Microscopes look up through this pane into gel cultures 0.22 mm deep. It is also the floor that seals their lanes.

Datum: plate centre, plate foot at z = 0.

- Above it: a clear polystyrene sheet, 111 × 75 mm, whose narrow walls end at z 1.95 mm. The walls run round its edge, along a grid of 13.5 mm cells and round the lanes in each cell.
- A 0.02 mm adhesive film joins the two and is cured at 30 °C by UV light shone through the pane.
- Objectives are corrected for 0.13 to 0.19 mm of cover glass.
- Its underside stays at least 1.5 mm above the foot.
- Water-based gel should wet it better than polystyrene.
- It must stay flat between the walls, on the bench at 22 °C and in the incubator at 37 °C, and withstand 4 to 40 °C.
- 20,000 panes a year are needed.

The objectives settle the thickness: 0.15 mm lies inside their range. With the adhesive, it puts the underside at 1.95 − 0.02 − 0.15 = 1.78 mm above the foot.

A polymer film of that thickness would be about twenty times less stiff and would bow between the walls. Borosilicate glass stays flatter, passes the curing light and wets well, which helps the gel run along the lane.

The pane is scribed and broken from drawn sheet, so it is a plain rectangle with no holes. At 111 × 75 mm it ends flush with the polystyrene sheet, whose edge wall then supports its rim and corners.

Glass expands far less than polystyrene. Curing at 30 °C splits the difference between bench and incubator, but stress at the ends of the 4 to 40 °C range is still to be tested.

CAD program (build123d, mm):

```python
"""Window, centred on the plate; z = 0 is its underside, 1.78 mm above the plate foot."""

from build123d import *

PANE_L, PANE_W = 111, 75
WINDOW_T = 0.15

with BuildPart() as window:
    with BuildSketch():
        Rectangle(PANE_L, PANE_W)
    extrude(amount=WINDOW_T)

result = window.part
```
